This part closes the front of the box spar in one half of a UAV's centre wing and, with a second web behind, carries 2.7 kN of shear at the worst load; twelve are needed a year. Measured from the root joint and the chord plane, the half wing is 2,500 mm long with a constant section, its skins' inner faces lie 44 mm above and 19 mm below at this place, and the web must join the two spar caps that lie along its top and bottom. A strut beam of 19 x 20 mm passes through at 187 mm out, centred 2 mm up, and eight 3 mm ribs plug in with 12 mm high tabs, centred 13 mm up, at 20, 354, 718, 1,083, 1,450, 1,817, 2,183 and 2,470 mm.

The section is constant, so the web is a plain strip, 2,480 mm long and about 63 mm high. It stops 10 mm short of each joint. I cut it by laser from 1.21 mm 7075-T6, the alloy of the caps that it is bonded to.

The weakest place is the strut beam's opening, which leaves 42 mm of height. Half of 2.7 kN over 42 x 1.21 mm is 27 MPa. The sheet would buckle in shear only near 125 MPa (4.8 x 71,000 x (1.21/63)²), so it needs no stiffeners.

The rib slots are 3.24 x 12.24 mm, which leaves 0.12 mm of glue all round each tab. The tabs also set the ribs' places, so no jig is needed for them. The beam's opening has 0.12 mm at the sides and 0.24 mm above and below, so the web can slide on along the beam.

The model, in build123d:

```python
"""Inner front web."""

import math
from collections import namedtuple
from functools import cache
from build123d import *

X, Y, Z = Vector(1, 0, 0), Vector(0, 1, 0), Vector(0, 0, 1)
UPPER, LOWER = 1, -1
BOND = 0.12  # glue line, in toughened epoxy
NOSE_HEADING = 87
WING_TOP = ((0.025, 52), (0.12, 28), (0.36, 12), (1.02, None))
WING_BOTTOM = ((0.02, 40), (0.09, 12), (0.5, 0), (0, 0.41), (1, None))
TAIL_FOIL = ((0.016, 42), (0.11, 15), (0.55, 6), (1.45, None))
SKIN = 1
RIB = 3
Panel = namedtuple("Panel", "length root tip datum top bottom mitres cap web ribs", defaults=[(0, 0), 0, 0, ()])
SPAR_Y, WING_Z, SPAR_AT = 1200, 553, 0.35
INCIDENCE = 4  # the pod flies about level at loiter, and the full aircraft leaves its skid at 62 kt
DIHEDRAL = (2.3, 7, 14.5, 41.5)
CHORD = (450, 370, 250, 130)
MITRE = [DIHEDRAL[0], *((b - a) / 2 for a, b in zip(DIHEDRAL, DIHEDRAL[1:]))]
HARD_POINTS, HARD_POINT = (1100, 2200), (30, 60, 16)
HARD_POINT_RIBS = [x - HARD_POINT[0] / 2 - BOND - RIB / 2 for x in HARD_POINTS]
INNER = Panel(2500, CHORD[0], CHORD[0], SPAR_AT, WING_TOP, WING_BOTTOM, (MITRE[0], MITRE[1]), 2.28, 1.21, (20, 354, 718, HARD_POINT_RIBS[0], 1450, 1817, HARD_POINT_RIBS[1], 2470))
WING_AT = Pos(0, SPAR_Y, WING_Z) * Rot(X=-INCIDENCE)
LEVEL_AT = Pos(0, SPAR_Y, WING_Z) * Rot(Y=-DIHEDRAL[0])  # the inner panel without its incidence, as the strut beam lies
INNER_AT = WING_AT * Rot(Y=-DIHEDRAL[0])
BOX_W = 60
WEB_GAP = 10
LEAVES = ((1.21, 1950), (2.28, 1350), (2.28, 850), (2.28, 450))
RIB_TAB = 12  # a half rib stands in a slot of its web
BEAM_W = 19.05
BEAM_H = 20
STRUT_X = 187
TAILPLANE = Panel(800, 290, 160, 1, TAIL_FOIL, TAIL_FOIL, ribs=(40, 420))


def sin(angle):
    return math.sin(math.radians(angle))


def cos(angle):
    return math.cos(math.radians(angle))


def carried(place, point):
    return (place * Pos(point)).position


def turned_by(place, way):
    return carried(place, way) - place.position


def foil_surface(panel, arcs, wall):
    """One side of a tapered aerofoil, set in by wall: a chain of tangent cones that share the panel's apex."""

    def ruling(p):
        return (X * (panel.length * panel.root) - p * (panel.root - panel.tip)).normalized()

    def line(p, inward):
        return [p + inward * wall + ruling(p) * reach for reach in (-200, panel.length + 200)]

    def flat(first, second):
        return Face(Wire.make_polygon([*first, *second[::-1]]))

    point, trailing = Y * (-panel.datum * panel.root), Y * ((1 - panel.datum) * panel.root)
    heading = Vector(0, cos(NOSE_HEADING), sin(NOSE_HEADING))
    inward = heading.cross(ruling(point)).normalized()
    faces = [flat(line(point - heading * 60, inward), line(point, inward))]
    for radius, end in arcs:
        start = line(point, inward)
        if not radius:
            point += ruling(point).cross(inward) * (end * panel.root)
            faces.append(flat(start, line(point, inward)))
            continue
        centre = point + inward * (radius * panel.root)
        axis = -ruling(centre)
        goal, miss = (trailing - centre, radius * panel.root) if end is None else (Vector(0, cos(end), sin(end)), 0)
        fixed = axis.dot(inward) * axis.dot(goal)
        even, odd = inward.dot(goal) - fixed, axis.cross(inward).dot(goal)
        angle = math.degrees(math.atan2(odd, even) + math.acos(-(fixed + miss) / math.hypot(even, odd)))
        faces.append(Face.revolve(Edge.make_line(*start), angle, Axis(centre, axis)))
        inward = inward.rotate(Axis((0, 0, 0), axis), angle)
        point = centre - inward * (radius * panel.root)
    faces.append(flat(line(point, inward), line(point + (trailing - point).normalized() * 700, inward)))
    return Shell(faces)


@cache
def foil_half(panel, side, wall, over=20, low=0):
    """The solid between the chord plane (or low beyond it) and one side of the panel; it runs on by over at the ends."""
    start = 0 if panel is TAILPLANE else -over
    block = Solid.make_box(panel.length + over - start, 1600, 100 + low, Plane((start, -900, -low)))
    half = min(block.split(foil_surface(panel, panel.top if side == UPPER else panel.bottom, wall), keep=Keep.ALL), key=lambda solid: solid.volume)
    if panel is TAILPLANE:
        half = half.fuse(half.mirror(Plane.YZ))
    return half if side == UPPER else half.mirror(Plane.XY)


def reach(panel, wall, start, way):
    """How far from start the panel ends that way."""
    half = foil_half(panel, UPPER if way.Z > 0 else LOWER, wall)
    return max((point - Vector(start)).dot(way) for point, _ in half.find_intersection_points(Axis(start, way)))


def skin_z(panel, face, x, y, wall=SKIN + BOND):
    """Height of the glue line under a skin."""
    return face * reach(panel, wall, (x, y, 0), Z * face)


def web_outline(panel, place, stations, thickness):
    """Corners of a web that stands between the skins, in the XY plane of place."""
    up = turned_by(place, Y)
    rims = [[(x, way * min(reach(panel, SKIN + BOND, carried(place, (x, 0, z)), up * way) for z in (-thickness / 2, thickness / 2))) for x in stations] for way in (-1, 1)]
    return rims[0] + rims[1][::-1]


def under(thickness):
    """The lower face of a plate that lies about z = 0."""
    return Plane.XY.offset(-thickness / 2)


def in_wing(point):
    """A point of the level frame, in the inner panel's."""
    return carried(INNER_AT.inverse() * LEVEL_AT, point)


@cache
def cap_at(panel, face):
    """The inner face of a cap at the panel's root, x along the cap."""
    root, tip = (face * min(abs(skin_z(panel, face, x, y)) for y in (-BOX_W / 2, BOX_W / 2)) for x in (0, panel.length))
    return Pos(Z=root) * Rot(Y=-math.degrees(math.atan((tip - root) / panel.length))) * Pos(Z=-face * panel.cap)


def web_y(panel):
    return BOX_W / 2 + BOND + panel.web / 2


def web_at(panel, edge):
    """edge is -1 for the front web and 1 for the rear one."""
    return Pos(Y=edge * web_y(panel)) * Rot(X=90)


def leaf_z(face, count=len(LEAVES)):
    """The glue line on top of so many leaves, counted from a cap inward."""
    return cap_at(INNER, face).position.Z - face * (BOND + sum(thickness + BOND for thickness, _ in LEAVES[:count]))


def beam_foot():
    """The front and the rear end of the wedge by which a strut beam bears on the lower leaves, in the level frame."""
    return [carried(LEVEL_AT.inverse() * INNER_AT, (STRUT_X, y, leaf_z(LOWER))) for y in (-BOX_W / 2, BOX_W / 2 - 0.5)]


def beam_z():
    """The underside of a strut beam, in the level frame."""
    return beam_foot()[0].Z


def tab_z(panel, x):
    return (skin_z(panel, UPPER, x, 0) + skin_z(panel, LOWER, x, 0)) / 2


panel = INNER
edge = -1

stations = (WEB_GAP, panel.length - WEB_GAP) if panel is INNER else (WEB_GAP, panel.length / 3, panel.length * 2 / 3, panel.length - WEB_GAP)
corners = web_outline(panel, web_at(panel, edge), stations, panel.web)
with BuildPart() as web:
    with BuildSketch(under(panel.web)):
        Polygon(*corners, align=None)
        if panel is INNER:
            beam = in_wing((STRUT_X, edge * web_y(panel), beam_z() + BEAM_H / 2))
            with Locations((beam.X, beam.Z)):
                Rectangle(BEAM_W + 2 * BOND, BEAM_H + 4 * BOND, mode=Mode.SUBTRACT)
        with Locations([(x, tab_z(panel, x)) for x in panel.ribs]):
            Rectangle(RIB + 2 * BOND, RIB_TAB + 2 * BOND, mode=Mode.SUBTRACT)
    extrude(amount=panel.web)

result = web.part
```
